Oil must be drained from a 110 litre hydraulic tank through a 22 mm hole in its 3 mm steel floor, closed by a magnetic plug with an M18 x 1.5 thread 12 mm long, a 23 mm collar and a sealing ring. This part gives the plug its thread and its sealing face under the floor, and has to stand up to a spanner at every oil change. The floor is 517 mm above the ground and crop passes beneath, where 400 mm must stay clear with the plug's 12 mm head included; one is needed a year.

The 3 mm floor would hold only two turns of thread, so the plug needs a thicker piece. A round of 15 mm S235 plate takes the plug's whole 12 mm of thread and leaves its tip 3 mm short of the floor. With the plug's head it hangs 27 mm below the tank, at 490 mm over the ground.

The diameter is 40 mm. That leaves 11 mm of metal round the thread, a full seat for the 23 mm collar, and room for a weld outside it. Set under the floor and not inside, the boss forms no rim that would hold back old oil. It is laser-cut, tapped M18 x 1.5 right through, welded all round and painted with the tank's outside.

CAD program (build123d, mm):

```python
"""Drain boss."""

from typing import NamedTuple
from build123d import *

CUT = Mode.SUBTRACT
PITCH = {3: 0.5, 4: 0.7, 5: 0.8, 6: 1, 8: 1.25, 10: 1.5, 12: 1.75, 14: 2, 16: 2, 18: 1.5, 22: 1.5, 27: 2}  # M18 x 1.5, M22 x 1.5 and M27 x 2: oil ports
WAY = {"x": Vector(1, 0, 0), "y": Vector(0, 1, 0), "z": Vector(0, 0, 1)}
CENTRE = [(0, 0)]


class Tap(NamedTuple):
    """Threads of one size along an axis, entered at start."""

    d: float
    points: list
    axis: str
    start: float
    end: float
    blind: bool = False
    male: bool = False
    fine: float = 0

    @property
    def pitch(self):
        return self.fine or PITCH[self.d]


def across(axis, at):
    return {"x": Plane.YZ.offset(at), "y": Plane.XZ.offset(-at), "z": Plane.XY.offset(at)}[axis]


def circles(d, points=CENTRE):
    with BuildSketch() as sketch:
        with Locations(*points):
            Circle(d / 2)
    return sketch.sketch


def pad(sketch, axis, start, end, mode=Mode.ADD):
    extrude(across(axis, min(start, end)) * sketch, abs(end - start), dir=WAY[axis], mode=mode)


def boss(d, points, axis, start, end):
    pad(circles(d, points), axis, start, end)


def holes(d, points, axis, start, end):
    pad(circles(d, points), axis, start, end, CUT)


def core_depth(tap):
    """How deep a blind thread is drilled."""
    return abs(tap.end - tap.start) + 3 * tap.pitch


def threaded(taps):
    for tap in taps:
        (boss if tap.male else holes)(tap.d, tap.points, tap.axis, tap.start, tap.end)
        if tap.blind:
            inward = 1 if tap.end > tap.start else -1
            holes(tap_drill(tap), tap.points, tap.axis, tap.start, tap.start + inward * core_depth(tap))


def tap_drill(tap):
    return round(tap.d - tap.pitch + 0.01, 1)


DRAIN_BOSS_D = 40
DRAIN_BOSS_T = 15
DRAIN_BOSS_TAPS = [Tap(18, CENTRE, "z", -DRAIN_BOSS_T, 0)]

with BuildPart() as part:
    boss(DRAIN_BOSS_D, CENTRE, "z", -DRAIN_BOSS_T, 0)
    threaded(DRAIN_BOSS_TAPS)

result = part.part
```
